A cart's gear case slides onto the driven axle, and its last gear turns the axle through this shaft.

- Datum: the case's joint plane, in the middle of the shaft.
- Axle stub: 54.94 mm, with a key 16 × 10 × 140 mm set 6 mm deep. The shaft must come off by hand tools.
- Gear: bore 85 mm, from −6 to +44 mm, with a key 22 × 14 × 45 mm.
- Two ball bearings, 75 mm bore and 20 mm wide, begin 48 mm from the datum on each side. A loose ring fills the 4 mm between the gear and the bearing at +48 mm, and stops both.
- Seals for a 75 mm shaft run outside them; the case ends at ±82 mm.
- A keeper plate holds the shaft endwise on the stub.
- Torque: 1,480 N m at starting, 2,960 if one wheel grips alone; both directions.
- Runs in gear oil. 120 a year.

Two keyways in one thin wall are the difficulty here. The keyway in the bore reaches a radius of 31.8 mm and the gear's keyseat goes down to 33.5 mm. On the same side they would leave 1.7 mm. Set opposite each other, they leave 6 mm under the gear's keyseat.

The shaft is turned from thick C45 tube, keyseated, broached and then ground inside and out. At 75 mm outside and 55 mm inside, 2,960 N m gives a shear of 50 MPa before allowing for the keyway.

The gear's seat is 0.05 mm oversize. That grips with about 31 MPa, enough for some 2,000 N m by friction, so the key works only beyond the normal starting torque. It also draws the 55 mm bore in by about 0.03 mm, which leaves 0.03 mm of play on the stub. A 91 mm collar stops the gear on one side, and an 84 mm step stops the bearing next to it.

At 168 mm long, the shaft stands 2 mm out of the case at each end, and the keeper bears on one of its end faces.

The model, in CadQuery:

```python
"""Hollow shaft. Slides on an axle's stub; the gear's keyseat lies opposite the stub's keyway."""

import cadquery as cq

TIGHT = 0.02  # a shaft's oversize in a bearing
GEARS = {  # module, teeth, hand, from z, to z
    "output gear": (2.5, 83, -1, -6, 44),
}
RACE_Z = 48  # where the bearings begin
OUTPUT_BEARING = (75, 115, 20)
STUB_D, HOLLOW_HALF, OUTPUT_SEAT_D, HOLLOW_COLLAR_D = 55, 84, 85, 91
KEYS = {  # DIN 6885 A: width, height, length, depth in the shaft
    "output": (16, 10, 140, 6), "output gear": (22, 14, 45, 9),
}
KEY_Z = {"output gear": 19}
KEY_GAP = 0.3  # over a key's back


def contour(start, steps, edge=1.0, bore=False):
    """Points (radius, z) along the steps (diameter, to z) of a shaft or a bore, each outer corner chamfered."""
    way, points = -1 if bore else 1, []
    for k, (d, end) in enumerate(steps):
        rises = [way * (d - steps[n][0]) / 2 if 0 <= n < len(steps) else 2 * edge for n in (k - 1, k + 1)]
        first, last = (min(edge, rise / 3 if rise < 2 * edge else edge) for rise in rises)
        points += [(d / 2 - way * first, start), (d / 2, start + first)] if first > 0 else [(d / 2, start)]
        points += [(d / 2, end - last), (d / 2 - way * last, end)] if last > 0 else [(d / 2, end)]
        start = end
    return points


def key_slot(key, shaft_d, z):
    """The cutter of a keyseat on a shaft's -x side."""
    width, height, length, depth = KEYS[key]
    floor = cq.Plane(origin=(depth - shaft_d / 2, 0, z), xDir=(0, 0, 1), normal=(-1, 0, 0))
    return cq.Workplane(floor).slot2D(length, width).extrude(height)


def keyway_top(key, shaft_d):
    return shaft_d / 2 - KEYS[key][3] + KEYS[key][1] + KEY_GAP


def keyway(key, shaft_d, length):
    """The cutter of a hub's keyway on its +x side."""
    return cq.Workplane("XY").box(keyway_top(key, shaft_d), KEYS[key][0], length, centered=(False, True, True))


def journal(bearing):
    """A k6 or m6 seat."""
    return bearing[0] + (TIGHT if bearing[0] >= 30 else TIGHT / 2)


OUTPUT_HUB = contour(-HOLLOW_HALF, [(journal(OUTPUT_BEARING), -RACE_Z), (OUTPUT_SEAT_D - 1, 4 - RACE_Z), (HOLLOW_COLLAR_D, GEARS["output gear"][3]),
                                    (OUTPUT_SEAT_D + 0.05, GEARS["output gear"][4] - 0.5), (journal(OUTPUT_BEARING), HOLLOW_HALF)])
OUTPUT_BORE = contour(-HOLLOW_HALF, [(STUB_D, HOLLOW_HALF)], bore=True)
OUTPUT_SEAT = ("output gear", OUTPUT_SEAT_D, KEY_Z["output gear"])

shaft = (
    cq.Workplane("XZ")
    .polyline([*OUTPUT_HUB, *reversed(OUTPUT_BORE)])
    .close()
    .revolve(360, (0, 0, 0), (0, 1, 0))
    .cut(keyway("output", STUB_D, 2 * HOLLOW_HALF))
    .cut(key_slot(*OUTPUT_SEAT))
)

result = shaft
```
